Inside a transformer, a copper busbar ends high up, while its flexible cable starts lower down and nearer the middle. This part joins them.

Datum: the busbar's end, its lower edge, and its face toward the middle.

- The bar stands on edge, 40 high and 5 thick, and is joined to the part on that face.
- The cable lug, 30 wide, is held by an M8 at 180 below and 57.5 toward the middle. There the part lies against the far face of an insulating board, 27.5 beyond the bar's end. The board is 20 thick, and at that height its edge is 21.5 toward the middle, so the part has to pass round it.
- Four other live conductors cross in front of that board, at heights from the bar's own down to 145 below its lower edge, and a fifth from 215 to 245 below. Keep 14 of air from them.
- 303 A continuous in hot air; the board takes fault forces and the cable's pull.
- 200 a year.

This conductor has to drop, move outward and turn inward. One blank of 5 mm ETP copper with a single bend does all three.

The blank is an L. Its upright leg is 40 wide and laps the bar's full height, which gives 40 x 40 of brazed face. The leg stays over the bar's end all the way down. The other conductors lie against the board, so they pass 27 in front of it.

Only at the lug's height does a 30 wide arm reach outward to the board. There it turns through 90° about an upright axis, on a middle radius of 10, twice the thickness, which soft copper takes the easy way. The arm ends 15 beyond the centre of the bolt's 9 hole.

The leg runs at 303 / 200 = 1.5 A/mm² and the arm at 2.0. At the hole 105 mm² are left, but the brazed lug lies over it and shares the current.

The model, in FreeCAD:

```python
"""LV jumper a, which joins the busbar to its cable.

Origin: the busbar's end, the middle of the leg's thickness (2.5 from the busbar's face),
and the bolt's height, 180 below the busbar's lower edge.
x runs back along the busbar, y toward the middle, and z up.
"""

import FreeCAD as App
import Part
from FreeCAD import Vector
import math

BOX_Z = 930
LV_PITCH = 110
BAR_W, BAR_T = 40, 5
BAR_X, BAR_Y, BAR_Z, BAR_PITCH = -915, 228, 1075, 24
JUMPER_W, JUMPER_X, JUMPER_DROPS = 30, -945, (200, 50, 100, 250, 0, 150)  # from the busbars' middle height down to the bolts of the six jumpers a, x, b, y, c, z
LV_LUG_TILTS, LOOP_REACH = (30, 0, 30, 0, 30, 0), 95  # the slant of each cable at its far terminal, in degrees, and the length that slants
LOOP_SHIFT = 120
STRIP_BEND = 2  # middle radius of bent copper, in thicknesses
CLEAR = {4: 4.5, 6: 6.6, 8: 9, 10: 11, 12: 13.5, 16: 17.5, 20: 21}


def polar(r, angle):
    return r * math.cos(math.radians(angle)), r * math.sin(math.radians(angle))


LV_SPOTS = [(y, BOX_Z + z) for y, z in (*(polar(LV_PITCH, angle) for angle in (150, 330, 90, 210, 30)), (0, 0))]
LV_ENDS = ("a", "x", "b", "y", "c", "z")

BAR_YS = [-BAR_Y - k * BAR_PITCH for k in range(len(LV_ENDS))]
JUMPER_TOP = BAR_Z + BAR_W / 2
JUMPER_ZS = [JUMPER_TOP - drop for drop in JUMPER_DROPS]
JUMPER_YS = [round(y + LOOP_REACH * math.sin(math.radians(tilt)) - LOOP_SHIFT) for (y, _), tilt in zip(LV_SPOTS, LV_LUG_TILTS)]


def jumper_reach(k):
    """From the middle of the leg's thickness: to the bolt in the board, and to the arm's end."""
    bolt = JUMPER_YS[k] - BAR_YS[k] - BAR_T
    return bolt, bolt + JUMPER_W / 2


k = 0

# Drops from the end of its busbar to the bolt's height, and turns in along the board
bolt, end = jumper_reach(k)
x = JUMPER_X - BAR_X
t = BAR_T / 2
r = STRIP_BEND * BAR_T
z = -JUMPER_W / 2

outer_mid = Vector(x + r, r, z) + Vector(*polar(r + t, 225), 0)
inner_mid = Vector(x + r, r, z) + Vector(*polar(r - t, 225), 0)
outline = Part.Wire([
    Part.makeLine(Vector(BAR_W, -t, z), Vector(x + r, -t, z)),
    Part.Arc(Vector(x + r, -t, z), outer_mid, Vector(x - t, r, z)).toShape(),
    Part.makeLine(Vector(x - t, r, z), Vector(x - t, end, z)),
    Part.makeLine(Vector(x - t, end, z), Vector(x + t, end, z)),
    Part.makeLine(Vector(x + t, end, z), Vector(x + t, r, z)),
    Part.Arc(Vector(x + t, r, z), inner_mid, Vector(x + r, t, z)).toShape(),
    Part.makeLine(Vector(x + r, t, z), Vector(BAR_W, t, z)),
    Part.makeLine(Vector(BAR_W, t, z), Vector(BAR_W, -t, z)),
])
strip = Part.Face(outline).extrude(Vector(0, 0, JUMPER_W))
drop = Part.makeBox(BAR_W, BAR_T, BAR_Z + BAR_W - JUMPER_ZS[k], Vector(0, -t, 0))
hole = Part.makeCylinder(CLEAR[8] / 2, 2 * BAR_T, Vector(x - BAR_T, bolt, 0), Vector(1, 0, 0))

result = strip.fuse(drop).removeSplitter().cut(hole)
Part.show(result)
```
